We need the soft outside of a prosthetic finger, for the two fingers without sensors: twenty a year. It covers a polyurethane bone, gives grip and must not come off.

Datum: the middle joint's axis, with y along the outer segment and z toward the palm.
- The bone's free shape is bent 40° there. Taken as a plain hinge, the joint opens 36° and closes 73° from that.
- The inner segment is 37.1 mm long to the knuckle and up to 12.4 mm wide. The outer one is 6 mm wide and ends at y 40.6. At the joint the bone has an open mesh with a 2 mm eye.
- The palm's lugs turn round the knuckle and need free space.
- A steel link, 3.6 mm wide at its middle and narrowing to 1.7 mm at its end, runs inside the inner segment to a 2 mm pin, 12 mm long, at y 7.8, z 3.9. The pin goes in and out from the side.
- Neighbouring fingers are 19 mm apart at the knuckles. The ring and middle fingers lean together by 2° toward the palm side, which brings them up to 1.5 mm nearer at the middle joints and 2.3 mm at the tips when bent.

The tip presses with 5.9 N. Dry, indoor handling.

The skin must stretch over a joint that, taken as a plain hinge, moves through about 110°, so it is soft silicone, about Shore 20 A. It is cast directly round the bone in the bone's own 40° bend, which splits the stretch between opening and closing. The silicone flows through the mesh and its eye and locks itself on, without glue.

The body is at most 16.4 mm wide: 2 mm thick beside the inner segment and 2.6 mm clear of the next finger at the knuckles. Between the bent ring and middle fingers about 1.1 mm is left. Round the narrow outer bone it is about 3 mm thick at the sides, and nearly 4 mm at the tip, where the finger presses.

The root is cut away for the palm's lugs. The link keeps an open way, 6.1 mm wide in the inner segment and only 2.7 mm near its pin, so little of the palm side is lost. Round the pin the skin swells to 13 mm, so the pin's ends lie below its surface, and a 2.2 mm hole lets the pin pass.

CAD program (CadQuery, mm):

```python
"""Finger skin."""

import math
import cadquery as cq

PIN_D = 2
AD, AB, BC, CD, CE, BE = 8.55, 37.11, 8.78, 37.04, 32.77, 40.38
AD_DOWN = 19
AB_UP = 24
LEAF_W = 4
LINK_SLOT = 2.7
FORK_GAP, FORK_W, EYE_R, FORK_EDGE_R, FLEXURE_W, C_LUG_R, CORE_W = 6.1, 10.8, 5.5, 1.2, 9, 2.7, 6
FORK = [(12.6, -6.4), (12.6, 7.6), (7.4, 7.2)]  # the cheeks keep the shank's whole depth up to the eye
CHANNEL_ANGLE, CHANNEL_LOW, CHANNEL_HIGH, CHANNEL_END, SHANK_END = 28, -16.6, -4.3, 35.5, 31.5
FLEXURE = [(-12, -3.4), (-7, -6.4), (-2, -7.4), (4, -6.2), (11.5, -1.6), (12, 1), (10, 5.8), (4, 4.4), (-12, 3)]
WEB_T, WEB_TOP, WEB_Y, WEB_R = 1.3, -0.3, (-5, 4.6), 1.2
MESH_EYE, MESH_EYE_D, STRAP_END = (-9.5, -2.8), 2, (-0.4, -5.8)
MESH_GAP = [(0.4, -9), STRAP_END, (WEB_Y[0], -5.2), (WEB_Y[0], WEB_TOP - WEB_T), (WEB_Y[1], WEB_TOP - WEB_T), (7.6, -9)]
BONE_CREASE = [(-10.4, 16), (-10.4, 5), (WEB_Y[0] + 0.6, WEB_TOP), (WEB_Y[1], WEB_TOP), (WEB_Y[1], 16)]
SHANK = [(-30, 5.6, 16, 10), (-22, 0, 16.8, 12.4), (-15, -3.6, 15.2, 12.2), (-8, -5.8, 8.9, 11.6), (-1, -7.3, 3, 11.2)]
CORE = [(9, -4.8), (23, -4.3), (25, -3.4), (39.5, -0.7), (40.6, 0.2), (34.2, 4.7),
        (32.6, 4.2), (32.6, 0.6), (24, 0.6), (22, 2.8), (12, 3.4), (9, 2)]
FINGER = [(-29.5, 4, 17.5, 13.2, 4, 3), (-27.5, 2.2, 17.7, 14.6, 3.4, 2.8), (-24.5, 0, 18.2, 15.8, 3, 2.8), (-20.5, -2.8, 18.6, 16.4, 2.8, 2.8),
          (-15, -5.4, 17.2, 16.2, 2.8, 2.8), (-10, -7.8, 13.6, 16, 3, 3.4), (-5.5, -9.8, 9.6, 16.4, 3.2, 4.2), (-1, -10.4, 6, 16.4, 3.4, 4.4),
          (3, -8.8, 5.4, 15.4, 3, 3.6), (7, -6.3, 8.5, 14.6, 2.8, 2.8), (13, -2.8, 11, 14, 2.8, 2.8), (20, 0.3, 13.4, 12.8, 2.8, 2.8),
          (28, 4.2, 18.9, 12.3, 2.8, 2.8), (35, 9.3, 18.7, 11.3, 2.8, 2.8), (39, 12.3, 17.1, 9.4, 2.8, 2.8), (41.3, 14.2, 16, 7.2, 2.8, 2.8)]
PIN_SWELLING = [(4, -3, 3, 9.6), (5.6, -3.4, 6.4, 12), (8.2, -3.4, 7.8, 13), (12, -3, 7.2, 12.6), (17, -2, 4.4, 9)]  # along BE
ROOT_CUT = [(-5, 16), (6.4, 16), (6.4, 0.6), (12.2, -6), (13, -14), (-5, -14)]  # room for the palm's lugs
SKIN_CHANNEL_END = CHANNEL_END + 0.5


def turned(point, angle):
    c, s = math.cos(math.radians(angle)), math.sin(math.radians(angle))
    return point[0] * c - point[1] * s, point[0] * s + point[1] * c


def corner(a, b, opposite):
    """The angle between the sides a and b of a triangle."""
    return math.degrees(math.acos((a * a + b * b - opposite * opposite) / (2 * a * b)))


def flexure_bend(knuckle):
    """How far BE stands off AB when the knuckle has closed by that angle."""
    dab = AD_DOWN + AB_UP + knuckle
    bd = math.dist(turned((AD, 0), dab), (AB, 0))
    return 180 + corner(AB, bd, AD) - corner(bd, BC, CD) - corner(BC, BE, CE)


PIP_BEND = flexure_bend(0)
PIN_C = turned((BC, 0), corner(BC, BE, CE))


def from_knuckle(u, v):
    return turned((u - AB, v), -PIP_BEND)


ROOT_PLANE = cq.Plane((0, *from_knuckle(0, 0)), xDir=(0, *turned((1, 0), -PIP_BEND)), normal=(1, 0, 0))
CHANNEL_PLANE = cq.Plane((0, *from_knuckle(0, 0)), xDir=(1, 0, 0), normal=(0, *turned((-1, 0), CHANNEL_ANGLE - PIP_BEND)))
MESH_PLANE = cq.Plane((0, 0, 0), xDir=(0, *turned((1, 0), -PIP_BEND / 2)), normal=(1, 0, 0))


def eased(rows, count):
    """Rows at even steps, on curves that pass through the given ones and never overshoot them."""
    steps = [math.dist(a, b) for a, b in zip(rows, rows[1:])]
    rates = [[(v - u) / h for u, v in zip(a, b)] for a, b, h in zip(rows, rows[1:], steps)]
    slopes = [rates[0], *([2 * p * q / (p + q) if p * q > 0 else 0 for p, q in zip(a, b)] for a, b in zip(rates, rates[1:])), rates[-1]]
    out = []
    for i in range(count):
        s, k = i * sum(steps) / (count - 1), 0
        while k < len(steps) - 1 and s > steps[k]:
            s, k = s - steps[k], k + 1
        t, h = s / steps[k], steps[k]
        out.append([(1 + 2 * t) * (1 - t) ** 2 * a + t * (1 - t) ** 2 * h * p + t * t * (3 - 2 * t) * b + t * t * (t - 1) * h * q
                    for a, b, p, q in zip(rows[k], rows[k + 1], slopes[k], slopes[k + 1])])
    return out


def oval(upper, lower, count):
    """Points round a unit oval; a fullness of 2 gives a circle, 6 nearly a square."""
    points = []
    for k in range(count):
        c, s = turned((1, 0), 360 * (k - 0.5) / count)
        n = upper if s > 0 else lower
        r = (abs(c) ** n + abs(s) ** n) ** (-1 / n)
        points.append((r * c, r * s))
    return points


def lofted(outlines):
    wires = []
    for outline in outlines:
        p, half = [cq.Vector(*q) for q in outline], len(outline) // 2
        out, back = (p[1] - p[-1]) * 0.5, (p[half + 1] - p[half - 1]) * 0.5
        halves = (p[:half + 1], [out, back]), (p[half:] + p[:1], [back, out])
        wires.append(cq.Wire.assembleEdges(
            [cq.Edge.makeSpline(q, tangents=ways, parameters=list(range(half + 1)), scale=False) for q, ways in halves]))
    return cq.Workplane(obj=cq.Solid.makeLoft(wires))


def digit_body(rows, fullness=2.8):
    """A finger or thumb as one solid along y; a row may end in a fullness of its own."""
    return lofted([[(a * width / 2, y, (back + palm) / 2 + b * (palm - back) / 2) for a, b in oval(*(own or 2 * [fullness]), 16)]
                   for y, back, palm, width, *own in eased(rows, 2 * len(rows))])


def half_bent(body):
    return body.rotate((0, 0, 0), (1, 0, 0), -PIP_BEND / 2)


def link_channel(end):
    """The way of the steel link, from the back of the root to the palm side of the flexure."""
    section = (
        cq.Sketch()
        .push([(0, (CHANNEL_LOW + CHANNEL_HIGH) / 2)])
        .rect(FORK_GAP, CHANNEL_HIGH - CHANNEL_LOW)
        .reset()
        .vertices()
        .fillet(2)
    )
    slot = (
        cq.Workplane("YZ", origin=(0, *PIN_C))
        .circle(LEAF_W / 2 + 0.5)
        .extrude(LINK_SLOT / 2, both=True)
        .polyline([(-7, -2.5), (0, -2.5), turned((LEAF_W / 2 + 0.5, 0), -20), (5, 6), (-7, 6)])
        .close()
        .extrude(LINK_SLOT / 2, both=True)
    )
    return cq.Workplane(CHANNEL_PLANE).placeSketch(section).extrude(-end).union(slot)


def root_cut():
    return cq.Workplane(ROOT_PLANE).polyline(ROOT_CUT[::-1]).close().extrude(10, both=True)


def bone_stock():
    """The finger bone, still solid where the link and the knuckle's drive will run."""
    fork = (
        cq.Workplane(ROOT_PLANE)
        .circle(EYE_R)
        .extrude(FORK_W / 2, both=True)
        .polyline([turned((EYE_R, 0), -96), *FORK, turned((EYE_R, 0), 103)])
        .close()
        .extrude(FORK_W / 2, both=True)
        .faces("<X or >X")
        .edges()
        .fillet(FORK_EDGE_R)
    )
    shank_end = (
        cq.Workplane(ROOT_PLANE)
        .moveTo((SHANK_END + 50) / 2, 0)
        .rect(50 - SHANK_END, 40)
        .extrude(10, both=True)
    )
    # the mesh that serves as the middle joint
    flexure = cq.Workplane(MESH_PLANE).polyline(FLEXURE).close().extrude(FLEXURE_W / 2, both=True)
    inner = abs(STRAP_END[1]) - 0.1
    cells = (
        cq.Sketch()
        .polygon([*MESH_GAP[::-1], MESH_GAP[-1]])
        .polygon([*BONE_CREASE, BONE_CREASE[0]])
        .vertices(cq.selectors.BoxSelector((-20, -inner, -1), (20, inner, 1)))
        .fillet(WEB_R)
        .reset()
        .push([MESH_EYE])
        .circle(MESH_EYE_D / 2)
        .reset()
    )
    core = cq.Workplane("YZ").polyline(CORE).close().extrude(CORE_W / 2, both=True)
    # the lug for the link's pin
    lug = (
        cq.Workplane("YZ", origin=(0, *PIN_C))
        .circle(C_LUG_R)
        .extrude(FLEXURE_W / 2, both=True)
        .polyline([turned((C_LUG_R, 0), 50), turned((C_LUG_R, 0), 185), (-2.2, -3.4), (5.5, -4), (5.5, -1)])
        .close()
        .extrude(FLEXURE_W / 2, both=True)
    )
    return (
        half_bent(digit_body(SHANK))
        .cut(root_cut())
        .cut(shank_end)
        .union(fork)
        .union(flexure)
        .cut(cq.Workplane(MESH_PLANE).placeSketch(cells).extrude(10, both=True))
        .union(core)
        .union(lug)
    )


def finger_form():
    """The finger's outside, as the mould shapes it."""
    pin_hole = cq.Workplane("YZ", origin=(0, *PIN_C)).circle((PIN_D + 0.2) / 2).extrude(10, both=True)
    return (
        half_bent(digit_body(FINGER))
        .cut(root_cut())
        .union(digit_body(PIN_SWELLING, fullness=4))
        .cut(pin_hole)
    )


result = finger_form().cut(link_channel(SKIN_CHANNEL_END)).cut(bone_stock())
```
